The last reducer of a robot arm needs a housing that clamps it, seals it and carries the output seal. Distances run forward from the wrist's bending axis.

The wrist ends at 110 mm, about 100 mm in diameter. From it a motor adapter, 89.9 mm in diameter, stands out to 119 mm, with eight M3 threads in its front on a 64 mm circle. The reducer's flange, 70 mm in diameter with matching holes, lies on it up to 127 mm. The reducer's body is 56 mm in diameter and ends at 144 mm.

A tool flange turns in front: a 40 mm neck up to 153.6 mm, then 72 mm in diameter up to the tool face at 165 mm. The neck takes a 40 × 52 × 5 mm lip seal. To set the joint's zero, a 3 mm blade must drop through the housing's front edge into a slot in the flange's rim, which runs from 153.6 to 159.1 mm. Peak torque is 23 Nm. Expect coolant spray and polishing dust. Tools need free room round the flange. 300 a year.

Everything inside is round and on one axis, so the cone is turned from 6061 bar, then drilled, slotted and painted.

Inside, it steps down with its neighbours: 90 mm over the adapter, 70.5 mm round the reducer's flange, 57 mm round its body, and a 52 mm seat for the lip seal. The step at 127 mm presses the reducer's flange onto the adapter. The rear edge stops 0.2 mm short of the wrist, so the screws clamp the reducer and not the wrist. An O-ring in the 95 mm recess seals that gap.

Eight long M3 screws go in from the front. Their holes lead in behind the lip seal, so a bonded seal washer, 6.4 mm across, lies under each head in its 7 mm counterbore. At about 2 kN each they hold 8 × 2 × 0.15 × 32 mm = 77 Nm, against 23 Nm.

Outside, it tapers from 100 to 84 mm to free room for tools. Its lip runs on to 158 mm, 0.6 mm clear of the tool flange, and shields the seal from direct spray. A slot across the lip, 3 mm wide and 2 mm deep, meets the flange's slot at zero.

CAD program (CadQuery, mm):

```python
"""Wrist cone."""

import cadquery as cq

LEAD_IN = 0.5
GROOVE_WIDTH = 2
GROOVE_DEPTH = 1.2
ZERO_KEY = 3  # at an axis's zero a blade of this thickness drops into a slot on both sides of the joint
CLEARANCE = {3: 3.4, 4: 4.5, 5: 5.5, 6: 6.6, 8: 9, 10: 11}

WRIST_FRONT = 110
CONE, CONE_FRONT = (100, 84), 158
ADAPTER = 90
J6_SEAT = 119
J6_OUTPUT = 146
J6_SEAL = (40, 52, 5)
CONE_FLOOR = 153
J6_FLANGE = (70, 8)
J6_BODY = 56
J6_CIRCLE = 64
J6_SCREWS = 8
TOOL = 72


def ring_recess(d):
    return d + 2 * (LEAD_IN + GROOVE_WIDTH)


def stairs(z, *steps, edge=0.3):
    """A bore's contour of steps (diameter, up to z), with a lead-in on each edge that stands out."""
    points = []
    for k, (d, end) in enumerate(steps):
        before = k == 0 or steps[k - 1][0] - d > 2 * edge
        after = k == len(steps) - 1 or steps[k + 1][0] - d > 2 * edge
        points += [(d / 2 + edge, z), (d / 2, z + edge)] if before else [(d / 2, z)]
        points += [(d / 2, end - edge), (d / 2 + edge, end)] if after else [(d / 2, end)]
        z = end
    return points


CONE_SEAT = CONE_FLOOR - 6

outer = [
    (CONE[0] / 2 - 0.4, WRIST_FRONT + 0.2),
    (CONE[0] / 2, WRIST_FRONT + 0.6),
    (CONE[1] / 2, CONE_FRONT - 2.5),
    (CONE[1] / 2 - 3, CONE_FRONT),
]
inner = stairs(
    WRIST_FRONT + 0.2,
    (ring_recess(ADAPTER), WRIST_FRONT + GROOVE_DEPTH),
    (ADAPTER, J6_SEAT + 0.5),
    (J6_FLANGE[0] + 0.5, J6_SEAT + J6_FLANGE[1]),
    (J6_BODY + 1, J6_OUTPUT - 1),
    (J6_SEAL[1] - 5, CONE_FLOOR - J6_SEAL[2] - LEAD_IN),
    (J6_SEAL[1], CONE_FLOOR),
    (TOOL + 1.2, CONE_FRONT),
)

body = cq.Workplane("XZ").polyline(outer + inner[::-1]).close().revolve(360, (0, 0, 0), (0, 1, 0))

# screws, with their heads sunk into the floor
body = (
    body.copyWorkplane(cq.Workplane("XY", origin=(0, 0, CONE_FLOOR)))
    .polarArray(J6_CIRCLE / 2, 22.5, 360, J6_SCREWS)
    .cboreHole(CLEARANCE[3], 7, CONE_FLOOR - CONE_SEAT, depth=CONE_FLOOR - (J6_SEAT + J6_FLANGE[1] - 0.5))
)

# zero slot
slot_start = TOOL / 2 - 2
slot_end = CONE[1] / 2 + 1.5 * ZERO_KEY
result = (
    body.copyWorkplane(cq.Workplane("XY", origin=(0, 0, CONE_FRONT)))
    .center(0, (slot_start + slot_end) / 2)
    .slot2D(slot_end - slot_start, ZERO_KEY, 90)
    .cutBlind(-2)
)
```
